This roller presses on the flat back of a toothed belt to keep it tight.

- Belt: 15 mm wide, guided by the flanges of another pulley. Its middle is 6.75 mm below the top face of the upper bearing.
- Bearings: two 608 (22 mm outside, 7 mm wide), stacked on a fixed 8 mm axle. They are pressed in from below.
- Force from the belt: 215 N as set, up to 870 N in a jam.
- Speed: about 50 rpm, either way.
- The machine also works upside down and warms up, so the roller must stay on its bearings even if their seat becomes loose.
- A large pulley's rim is about 20 mm from the roller's axis at the near end of adjustment.
- The bearings must be replaceable. 60 a year, indoors.

The bearings must be trapped, not just pressed in, because an aluminium seat loosens as it warms. At the top a 2 mm lip with a 19 mm opening stops the upper bearing. Below, a 22 x 1 circlip closes the bore. Its groove is 23 mm across and 1.1 mm wide, placed to leave 0.2 to 0.3 mm of float. The roller then stays level with the belt either way up, and the bearings still come out.

It is turned from 6061-T6, with the seat bored to 21.99 mm for a light press. Outside it is 32 mm, which clears the pulley's rim by 4 mm and leaves 4.5 mm of wall at the groove.

The width is 19 mm: lip, two bearings, float, and room for circlip and groove. The 15 mm belt runs wholly on it, with 1.25 mm to spare above and 2.75 mm below. There are no rims, because a flanged pulley already guides the belt.

The model, in CadQuery:

```python
"""Idler roller. Its bearings lie between the lip and a circlip, so it stays in the belt's track either way up.
z = 0 is the roller's lower end; the top face of the upper bearing is at z = 17."""

import cadquery as cq

LEAD = 0.5  # lead-in chamfer
IDLER_D = 32
IDLER_W = 19

IDLER_LIP, IDLER_BEARING_D, IDLER_BEARING_W = 2, 22, 7  # two 608 bearings
# outside and inside as (diameter, z) with z rising
ROLLER_OUTSIDE = [(IDLER_D - 2 * LEAD, 0), (IDLER_D, LEAD), (IDLER_D, IDLER_W - LEAD), (IDLER_D - 2 * LEAD, IDLER_W)]
ROLLER_SEAT_D = IDLER_BEARING_D - 0.01  # 22 M7
ROLLER_INSIDE = [(IDLER_BEARING_D + 1, 0), (ROLLER_SEAT_D, LEAD), (ROLLER_SEAT_D, IDLER_W - IDLER_LIP), (19, IDLER_W - IDLER_LIP), (19, IDLER_W)]
GROOVE_D = 23
GROOVE_W = 1.1
ROLLER_FLOAT = 0.2
GROOVE_END = IDLER_W - IDLER_LIP - 2 * IDLER_BEARING_W - ROLLER_FLOAT

groove = cq.Workplane("XY", origin=(0, 0, GROOVE_END - GROOVE_W)).circle(GROOVE_D / 2).extrude(GROOVE_W)

roller = (
    cq.Workplane("XZ")
    .polyline([(d / 2, z) for d, z in ROLLER_OUTSIDE + ROLLER_INSIDE[::-1]])
    .close()
    .revolve(360, (0, 0, 0), (0, 1, 0))
    .cut(groove)
)

result = roller
```
